A camera sits sunk in the front of a robot's red plastic hood, and this piece forms its recess; 50 a year. The datum is the centre of the recess's floor, with its axis forward and 3° down. The hood is 3 mm thick, with a 69.2 mm hole on that axis. Its outer skin is turned about an upright axis 692 mm behind the datum and 195 mm to the robot's own left, on its centreline. The profile's corners, as radius and height, are 808/-232, 780/-47 and 695/+113 mm, the last two rounded to 340 and 170 mm, then level. It rounds at 34 mm into a side wall 53 mm outboard. The camera is 48 mm across and held by an M16 neck and rear nut, 5 mm below the axis. It weighs about 120 g and meets sun and rain.

The visible edge has to follow a doubly curved skin, and only 50 are needed, so it is printed. ASA stands sunlight and bonds with solvent to a hood of the same plastic.

The recess is 65 mm in diameter. With the camera 5 mm below the axis, 3.5 mm stays free at its tightest point. A 3 mm floor has a 16.5 mm hole for the neck.

The front ring is 68.8 mm outside, so it slips into the 69.2 mm hole, and it ends flush with the skin. Behind the hood the body widens to 77.2 mm. That leaves a shoulder 4 mm wide all round, cut to the hood's inner face, which sets the depth and takes the adhesive. The edges that meet the curve are blunted by 0.6 mm, so about 3.4 mm of the shoulder's width bears on the hood and is bonded.

It prints floor down, with the recess open upward, so it needs no supports inside.

The part in FreeCAD (millimetres):

```python
"""Right eye cup."""

import math
import FreeCAD as App
import Part
from FreeCAD import Vector

SHELL_WALL = 3
DRAFT = 3
RIM_Z = 235
FORM_Z = RIM_Z - 30  # foot of the forming tool
HOOD_W, HOOD_Z, HOOD_EDGE, HOOD_PIVOT = 516, 540, 34, 590
HOOD_REAR = 345
HOOD_LINE = [(-218, 195, 0), (-190, 380, 340), (-105, HOOD_Z, 170), (HOOD_PIVOT, HOOD_Z, 0)]  # y, z, radius
EYE_X, EYE_Z, EYE_D, EYE_BACK, EYE_DROP = 195, 427, 65, -102, 5
EYE_HOLE = 69.2
EYE_WALL = 3
BARREL_HOLE = 16.5
UP = Vector(0, 0, 1)


def tan(degrees):
    return math.tan(math.radians(degrees))


def disc(d, z0, z1, y=0):
    return Part.makeCylinder(d / 2, z1 - z0, Vector(0, y, z0))


def rounded_line(corners, inset=0):
    """A line through right-hand corners (y, z, radius), moved to its right by inset, with its two ends."""
    points = [Vector(0, y, z) for y, z, _ in corners]
    ways = [(b - a).normalize() for a, b in zip(points, points[1:])]
    right = [Vector(0, w.z, -w.y) for w in ways]
    first = points[0] + right[0] * inset
    edges = []
    last = first
    for k in range(1, len(points) - 1):
        radius = corners[k][2]
        reach = radius * math.tan(ways[k - 1].getAngle(ways[k]) / 2)
        start = points[k] - ways[k - 1] * reach + right[k - 1] * inset
        end = points[k] + ways[k] * reach + right[k] * inset
        centre = points[k] - ways[k - 1] * reach + right[k - 1] * radius
        middle = centre + (points[k] - centre).normalize() * (radius - inset)
        edges.append(Part.LineSegment(last, start).toShape())
        edges.append(Part.Arc(start, middle, end).toShape())
        last = end
    end = points[-1] + right[-1] * inset
    edges.append(Part.LineSegment(last, end).toShape())
    return edges, first, end


def shoulder_edges(form):
    """The edges where the form's drafted side wall meets its top."""
    wall = max(form.Faces, key=lambda f: f.CenterOfMass.x)
    return [e for e in wall.Edges
            if e.CenterOfMass.z > FORM_Z + 1 and e.CenterOfMass.y < HOOD_REAR - 1]


def hood_form(inset):
    """The half of the hood that carries the eye, at x > 0."""
    spread = (RIM_Z - FORM_Z) * tan(DRAFT) - inset
    line, first, last = rounded_line(HOOD_LINE, inset)
    foot = Vector(0, HOOD_PIVOT, first.z)
    line.append(Part.LineSegment(last, foot).toShape())
    line.append(Part.LineSegment(foot, first).toShape())
    form = Part.Face(Part.Wire(line)).revolve(Vector(0, HOOD_PIVOT, 0), UP, 90)

    top = HOOD_Z + 10
    low = HOOD_W / 2 + spread
    high = low - (top - FORM_Z) * tan(DRAFT)
    section = Part.makePolygon([
        Vector(-low, HOOD_REAR, FORM_Z),
        Vector(low, HOOD_REAR, FORM_Z),
        Vector(high, HOOD_REAR, top),
        Vector(-high, HOOD_REAR, top),
        Vector(-low, HOOD_REAR, FORM_Z),
    ])
    form = form.common(Part.Face(section).extrude(Vector(0, -800, 0)))
    return form.makeFillet(HOOD_EDGE - inset, shoulder_edges(form))


EYE = App.Placement(Vector(EYE_X, EYE_BACK, EYE_Z),
                    App.Rotation(Vector(1, 0, 0), 90 + DRAFT))  # square to the hood's back wall


def break_rim(part):
    """Blunts the edges where an upright ring meets the hood's curve."""
    walls = [f for f in part.Faces if isinstance(f.Surface, Part.Cylinder)]
    rim = [e for f in walls for e in f.Edges if isinstance(e.Curve, Part.BSplineCurve)]
    return part.makeChamfer(0.6, rim)


def make_left_eye_cup():
    """A recess that ends flush with the skin; its collar is bonded to the inside."""
    to_cup = EYE.inverse().toMatrix()

    collar = disc(EYE_HOLE + 8, -EYE_WALL, 80)
    collar = collar.common(hood_form(SHELL_WALL).transformed(to_cup))
    collar = break_rim(collar)
    collar = collar.cut(disc(EYE_D + 2, 0, 80))

    cup = disc(EYE_HOLE - 0.4, -EYE_WALL, 80)
    cup = cup.common(hood_form(0).transformed(to_cup))
    cup = cup.cut(disc(EYE_D, 0, 80))
    cup = break_rim(cup)
    cup = cup.fuse(collar).removeSplitter()
    return cup.cut(disc(BARREL_HOLE, -EYE_WALL, 0, -EYE_DROP))


result = make_left_eye_cup().mirror(Vector(0, 0, 0), Vector(1, 0, 0))
Part.show(result)
```
